A 185 kg robot is lifted by a fork truck through four loops on the sides of its base. This one is the left-hand loop, two per robot, so 800 a year.

Take the floor and the vertical line of the screws as datums, looking at the base's side. The milled pad has two M10 threads, 17 and 43 mm above the floor. The fork, 100 by 50 mm, runs parallel to the pad, its middle about 85 mm out from the pad's face, and enters between 28 and 80 mm above the floor. The loop must stand to the right of the screws. A foot of the casting begins 48 mm right of them and is 24 mm high. Keep clear of the floor.

Assume that two loops carry everything, with a shock factor of two: 1.8 kN upward on each. People will knock against it.

One piece of 8 mm S235, laser-cut and bent once, gives both a foot for the screws and an upright plate for the fork, with no weld. The plate's near face is 36 mm from the screws, so its far face at 44 mm clears the casting's foot by 4 mm.

The window is 116 by 57 mm, which leaves the fork 16 mm of play across and 7 mm in height. It starts 27 mm from the pad, beyond the bend with its 10 mm inner radius. Strips 22 mm high remain above and below. If they share the load as a frame, each bends by at most 1.8 kN × 116 / 4 = 52 N m, and 8 × 22² / 6 = 645 mm³ gives 81 MPa, about a third of yield.

The lower edge sits 4 mm off the floor. The outer corners are rounded to 22 mm and the edges tumbled, since people brush past.

The model, in FreeCAD:

```python
"""Left fork loop. x runs to the right, z up, and the loop stands out from the pad's face at y = 0 toward -y.

The origin is on the plate's near face at its lower edge: 36 mm right of the screws and 4 mm above the floor.
"""

import math
import FreeCAD as App
import Part
from FreeCAD import Vector

CLEAR = {3: 3.4, 4: 4.5, 5: 5.5, 6: 6.6, 8: 9, 10: 11}

LOOP_T, LOOP_BEND_R = 8, 10
LOOP_BOTTOM, LOOP_HEIGHT, LOOP_REACH, LOOP_CORNER = 4, 101, 158, 22
LOOP_WINDOW = (116, 57, 8)
LOOP_WINDOW_FROM = 27
LOOP_FOOT_TOP, LOOP_FOOT_BOTTOM, LOOP_KNEE = 34, 52, 42
LOOP_HOLE_X, LOOP_HOLE_Z = 36, (17, 43)


def bend(radius):
    """A quarter arc about the bend's centre, from the foot to the loop's arm."""
    x, y = hand * r, -(r + t)
    k = radius * math.sqrt(0.5)
    return Part.Arc(Vector(x, y + radius, 0), Vector(x - hand * k, y + k, 0), Vector(x - hand * radius, y, 0)).toShape()


hand = -1

t, r = LOOP_T, LOOP_BEND_R
foot_end = hand * LOOP_FOOT_BOTTOM
section = Part.Wire([
    Part.makeLine(Vector(foot_end, 0, 0), Vector(hand * r, 0, 0)),
    bend(r + t),
    Part.makeLine(Vector(-hand * t, -(r + t), 0), Vector(-hand * t, -LOOP_REACH, 0)),
    Part.makeLine(Vector(-hand * t, -LOOP_REACH, 0), Vector(0, -LOOP_REACH, 0)),
    Part.makeLine(Vector(0, -LOOP_REACH, 0), Vector(0, -(r + t), 0)),
    bend(r),
    Part.makeLine(Vector(hand * r, -t, 0), Vector(foot_end, -t, 0)),
    Part.makeLine(Vector(foot_end, -t, 0), Vector(foot_end, 0, 0)),
])
foot = [(-t, 0), (LOOP_FOOT_BOTTOM, 0), (LOOP_FOOT_BOTTOM, LOOP_KNEE), (LOOP_FOOT_TOP, LOOP_HEIGHT), (-t, LOOP_HEIGHT), (-t, 0)]

loop = Part.Face(section).extrude(Vector(0, 0, LOOP_HEIGHT))
outline = Part.makePolygon([Vector(hand * u, 0, v) for u, v in foot])
loop = loop.common(Part.Face(outline).extrude(Vector(0, -LOOP_REACH, 0))).removeSplitter()

corners = [e for e in loop.Edges if e.CenterOfMass.y < -LOOP_REACH + 0.01 and e.BoundBox.XLength > t / 2]
loop = loop.makeFillet(LOOP_CORNER, corners)

length, width, corner = LOOP_WINDOW
window = Part.makeBox(2 * t, length, width, Vector(-t, -LOOP_WINDOW_FROM - length, (LOOP_HEIGHT - width) / 2))
window = window.makeFillet(corner, [e for e in window.Edges if e.BoundBox.XLength > t])
holes = [Part.makeCylinder(CLEAR[10] / 2, t, Vector(hand * LOOP_HOLE_X, -t, z - LOOP_BOTTOM), Vector(0, 1, 0)) for z in LOOP_HOLE_Z]
loop = loop.cut([window] + holes)

result = loop.removeSplitter()
Part.show(result)
```
